Twenty of these a year steer the hulls of a survey boat. The pinion sits on a gear motor's shaft and runs round a fixed steel wheel.

The wheel has 108 teeth of module 1.25 at 20°, and the shaft stands 78.75 mm from its centre. Measured along the shaft from the motor's mounting face, the wheel's teeth lie between 10 and 22 mm. The motor's mounting plate ends at 4 mm. The shaft is 10 mm thick and 33 mm long, with a 3 x 3 x 16 key between 16 and 32 mm, sunk 1.8 mm, and an M4 thread in its end.

The motor gives 6 N m, and 10 at its peak. A slip clutch in the wheel limits the pinion to about 11.7 N m when a hull hits something. It turns slowly, both ways, with grease only, in a closed hull where the air is damp and salty.

Centre distance and wheel fix the tooth count: 2 x 78.75 / 1.25 − 108 = 18. That is just enough to avoid undercut at 20°.

At the clutch's limit the teeth carry 11.7 N m / 11.25 mm = 1,040 N. Over the wheel's 12 mm of width the root stress is about 225 MPa, so I use 42CrMo4, turned and hobbed, and zinc plated against the damp.

The teeth are 15 mm long, from 8 to 23 mm along the shaft. They overlap the wheel on both sides, so small height errors don't cost contact. They are thinned by 0.1 mm for play.

The key drives the pinion through a keyway that leaves about 3 mm of steel under the tooth roots. A plain 19 mm hub, 10 mm long, runs on to the shaft's end. It gives the key its full length, holds an M4 set screw that presses on the key, and lets a washer and end screw secure the pinion.

CAD program (CadQuery, mm):

```python
"""Pinion. z = 0 on the end of the teeth toward the motor, 8 from its mounting face; the shaft points to -z and ends at -25."""

import math
import cadquery as cq

MODULE = 1.25
PINION_TEETH = 18
BACKLASH = 0.1
PINION_W = 15
PINION_HUB = 19
PINION_HUB_L = 10
MOTOR_SHAFT = 10
MOTOR_KEY = 3
MOTOR_KEY_DEEP = 1.8
MOTOR_KEY_BACK = MOTOR_SHAFT / 2 - MOTOR_KEY_DEEP + MOTOR_KEY
MOTOR_KEYWAY_TO = MOTOR_KEY_BACK + 0.2


def polar(radius, angle):
    return radius * math.cos(math.radians(angle)), radius * math.sin(math.radians(angle))


def turned(*outline):
    """The solid that an outline of (radius, z) sweeps about z."""
    return cq.Workplane("XZ").polyline(outline).close().revolve(360, (0, 0, 0), (0, 1, 0))


def involute(teeth):
    """A spur gear's outline at 20 degrees, one tooth on +x."""
    pitch_r = MODULE * teeth / 2
    base, tip, root = pitch_r * math.cos(math.radians(20)), pitch_r + MODULE, pitch_r - 1.25 * MODULE
    roll = lambda r: math.degrees(math.sqrt(max(r * r / base**2 - 1, 0)) - math.acos(min(base / r, 1)))
    half = lambda r: 90 / teeth - math.degrees(BACKLASH / 2 / pitch_r) + roll(pitch_r) - roll(r)
    mid = (2 * base + tip) / 3
    outline = cq.Workplane("XY").moveTo(*polar(root, -half(base)))
    for k in range(teeth):
        a = 360 * k / teeth
        if k > 0:
            outline = outline.lineTo(*polar(root, a - half(base)))
        outline = (
            outline.lineTo(*polar(base, a - half(base)))
            .threePointArc(polar(mid, a - half(mid)), polar(tip, a - half(tip)))
            .lineTo(*polar(tip, a + half(tip)))
            .threePointArc(polar(mid, a + half(mid)), polar(base, a + half(base)))
            .lineTo(*polar(root, a + half(base)))
        )
    return outline.close()


def make_pinion():
    hub = cq.Workplane("XY", origin=(0, 0, -PINION_W)).circle(PINION_HUB / 2).extrude(-PINION_HUB_L)
    bore = turned((0, 0), (MOTOR_SHAFT / 2 + 0.5, 0), (MOTOR_SHAFT / 2, -0.5), (MOTOR_SHAFT / 2, -50), (0, -50))
    # Through the hub, on +x
    keyway = cq.Workplane("XY").box(MOTOR_KEYWAY_TO, MOTOR_KEY, 200, centered=(False, True, True))
    # on the key
    screw = (
        cq.Workplane("YZ", origin=(MOTOR_KEY_BACK + 4, 0, -PINION_W - PINION_HUB_L / 2))
        .circle(4 / 2)
        .extrude(-10)
    )
    return involute(PINION_TEETH).extrude(-PINION_W).union(hub).cut(bore).cut(keyway).cut(screw)


result = make_pinion()
```
